Output of a micro servo, from last mesh to horn; 100,000 a year, at a keen price and low mass.
- Datum: gear underside, Z 0.
- Driven by an 8-tooth brass pinion, module 0.3, 20 degrees, shift +0.5, 6.25 mm away, with teeth from Z -0.3 to 3. Reduction 4.1:1.
- Turns in a 5 mm plastic bore from Z 2.9 to 5.3; the housing round the teeth is 10.6 mm across.
- Horn: 20-tooth vee spline, 4.8 mm, Z 6.2 to 9, held by an M2.5 screw.
- Sensor shaft from below: hardened, 1.5 mm, ends at Z 2.4; above Z 0.45 it has a flat 0.5 mm off its axis. No lost motion is allowed.
- Another gear turns on that shaft up to Z -0.25.
- Loads: 0.177 N m, 17.7 N sideways at the spline, 50 N push from above.

Gear, neck and spline are one piece, so no joint lies between teeth and horn. The reduction gives 33 teeth. A shift of -0.15 suits the 6.25 mm centres and keeps the tips at 10.41 mm, inside the housing. The face is 2.8 mm for a tooth load of 177 / 4.95 = 36 N.

Brass C260 is ductile enough for cold heading. The header forms the flange with a 2.1 mm deep hollow between hub and rim. That takes out 82 mm³, or 0.7 g, without making chips. Turning, spline, thread, broaching and hobbing follow.

The neck is 4.96 mm, with 0.04 mm of play in its bore. The keyed bore is 0.015 mm tight across the shaft's flat only, where the thin hub can spring, so the sensor follows without play. A round seat 0.45 mm deep stops on the step of the flat and passes the 50 N push into the shaft. That is 50 / 0.19 = 260 MPa on the brass, which must be tested.

The model, in CadQuery:

```python
"""Output gear. Gear, neck and spline in one, standing on the gear's underside at z = 0."""

import math
import cadquery as cq

LEAD_IN, BORE_CHAMFER, EDGE_BREAK = 0.3, 0.15, 0.1
POT_SHAFT_D = 1.5
POT_FLAT = 0.5
MODULE = 0.3
OUTPUT_WHEEL = (33, -0.15)
PRESSURE_ANGLE, BACKLASH, PINION_TOPPING, ROOT_ROUND = 20, 0.015, 0.1, 0.5
OUTPUT_Z = 21.5
FACE_OUTPUT = 2.8
NECK_D, NECK_Z, GROOVE_D, SPLINE_Z, TIP_Z = 4.96, 27, 4.1, 27.7, 30.5
SPLINE_TEETH, SPLINE_D, SPLINE_ROOT_D, SPLINE_POINT_D, SPLINE_CHAMFER = 20, 4.85, 4.3, 4.95, 0.35
HORN_SCREW_D = 2.5
HORN_TAP_DRILL = 2.05
HORN_SINK_D = 3.1
HORN_THREAD_DEPTH, HORN_DRILL_DEPTH, DRILL_POINT = 4.5, 6.2, 118
HUB_D, RIM_BORE, HOLLOW_DEPTH, HOLLOW_R = 2.8, 7.6, 2.1, 0.3  # the header hollows the gear from below
KEY_SEAT_D, KEY_SEAT_DEPTH = 1.55, 0.45  # a round mouth, whose floor stands on the step of the shaft's flat
KEY_PLAY, KEY_PRESS = 0.01, 0.015  # the D is tight only across its flat, where the thin hub springs


def tip_diameter(gear):
    """Pinions' tips are a little under size, which leaves a land on their teeth."""
    teeth, shift = gear
    return MODULE * (teeth + 2 + 2 * shift - 2 * PINION_TOPPING * (shift > 0))


def toothed_outline(gear):
    """Involute teeth with fully rounded roots, the first one on +X."""
    teeth, shift = gear
    alpha = math.radians(PRESSURE_ANGLE)
    pitch_r = MODULE * teeth / 2
    base_r, root_r, tip_r = pitch_r * math.cos(alpha), pitch_r + MODULE * (shift - 1.25), tip_diameter(gear) / 2
    thickness = MODULE * (math.pi / 2 + 2 * shift * math.tan(alpha)) - BACKLASH
    foot_r = max(base_r, root_r + ROOT_ROUND * MODULE)
    flank = [foot_r + (tip_r - foot_r) * f for f in (0, 0.1, 0.35, 0.65, 1)]

    def point(tooth, side, r):
        roll = math.acos(min(base_r / r, 1))
        half = thickness / (2 * pitch_r) + (math.tan(alpha) - alpha) - (math.tan(roll) - roll)
        angle = 2 * math.pi * tooth / teeth + side * half
        return r * math.cos(angle), r * math.sin(angle)

    outline = cq.Workplane("XY").moveTo(*point(0, -1, foot_r))
    for k in range(teeth):
        outline = (
            outline
            .spline([point(k, -1, r) for r in flank[1:]], includeCurrent=True)
            .threePointArc(point(k, 0, tip_r), point(k, 1, tip_r))
            .spline([point(k, 1, r) for r in flank[-2::-1]], includeCurrent=True)
            .threePointArc(point(k + 0.5, 0, root_r), point(k + 1, -1, foot_r))
        )
    return outline.close()


def spline_points():
    """Straight vee flanks, drawn on to their points; the turned diameter leaves a land on each tooth."""
    step = math.pi / SPLINE_TEETH
    return [(size / 2 * math.cos(k * step), size / 2 * math.sin(k * step))
            for k, size in enumerate((SPLINE_ROOT_D, SPLINE_POINT_D) * SPLINE_TEETH)]


def keyed_outline():
    """The output gear's bore for the potentiometer's shaft."""
    r = (POT_SHAFT_D + KEY_PLAY) / 2
    flat = POT_FLAT - KEY_PLAY / 2 - KEY_PRESS
    half = math.sqrt(r**2 - flat**2)
    return cq.Workplane("XY").moveTo(flat, half).threePointArc((-r, 0), (flat, -half)).close()


def lead_in(d, z, way, size=BORE_CHAMFER):
    """The cone that eases the mouth of a hole at height z; the hole runs up from there (1) or down (-1)."""
    cone = cq.Solid.makeCone(d / 2 + size, d / 2, size, cq.Vector(0, 0, z), cq.Vector(0, 0, way))
    return cq.Workplane(obj=cone)


neck, spline, tip = NECK_Z - OUTPUT_Z, SPLINE_Z - OUTPUT_Z, TIP_Z - OUTPUT_Z
spline_r, groove_r = SPLINE_D / 2, GROOVE_D / 2
gear = toothed_outline(OUTPUT_WHEEL).extrude(FACE_OUTPUT)

# Neck, groove and spline
stem = (
    cq.Workplane("XZ")
    .polyline([(0, 0), (NECK_D / 2, 0), (NECK_D / 2, neck - EDGE_BREAK), (NECK_D / 2 - EDGE_BREAK, neck), (groove_r, neck),
               (groove_r, spline), (spline_r - SPLINE_CHAMFER, spline), (spline_r, spline + SPLINE_CHAMFER),
               (spline_r, tip - SPLINE_CHAMFER), (spline_r - SPLINE_CHAMFER, tip), (0, tip)])
    .close()
    .revolve(360, (0, 0, 0), (0, 1, 0))
)
spline_gaps = (
    cq.Workplane("XY", origin=(0, 0, spline))
    .circle(SPLINE_D)
    .polyline(spline_points()).close()
    .extrude(tip - spline)
)
gear = gear.union(stem).cut(spline_gaps)

# Hollow between hub and rim
hollow = (
    cq.Workplane("XY")
    .circle(RIM_BORE / 2)
    .circle(HUB_D / 2)
    .extrude(HOLLOW_DEPTH)
    .faces(">Z").edges().fillet(HOLLOW_R)
)
gear = gear.cut(hollow)

# Tapped hole for the horn screw, countersunk, and the keyed bore for the potentiometer
point = HORN_TAP_DRILL / 2 / math.tan(math.radians(DRILL_POINT / 2))
screw_hole = (
    cq.Workplane("XZ")
    .polyline([(0, tip), (0, tip - HORN_DRILL_DEPTH - point), (HORN_TAP_DRILL / 2, tip - HORN_DRILL_DEPTH),
               (HORN_TAP_DRILL / 2, tip - HORN_THREAD_DEPTH), (HORN_SCREW_D / 2, tip - HORN_THREAD_DEPTH),
               (HORN_SCREW_D / 2, tip - (HORN_SINK_D - HORN_SCREW_D) / 2), (HORN_SINK_D / 2, tip)])
    .close()
    .revolve(360, (0, 0, 0), (0, 1, 0))
)
result = (
    gear
    .cut(screw_hole)
    .cut(keyed_outline().extrude(tip - HORN_DRILL_DEPTH))
    .cut(cq.Workplane("XY").circle(KEY_SEAT_D / 2).extrude(KEY_SEAT_DEPTH))
    .cut(lead_in(KEY_SEAT_D, 0, 1, LEAD_IN))
)
```
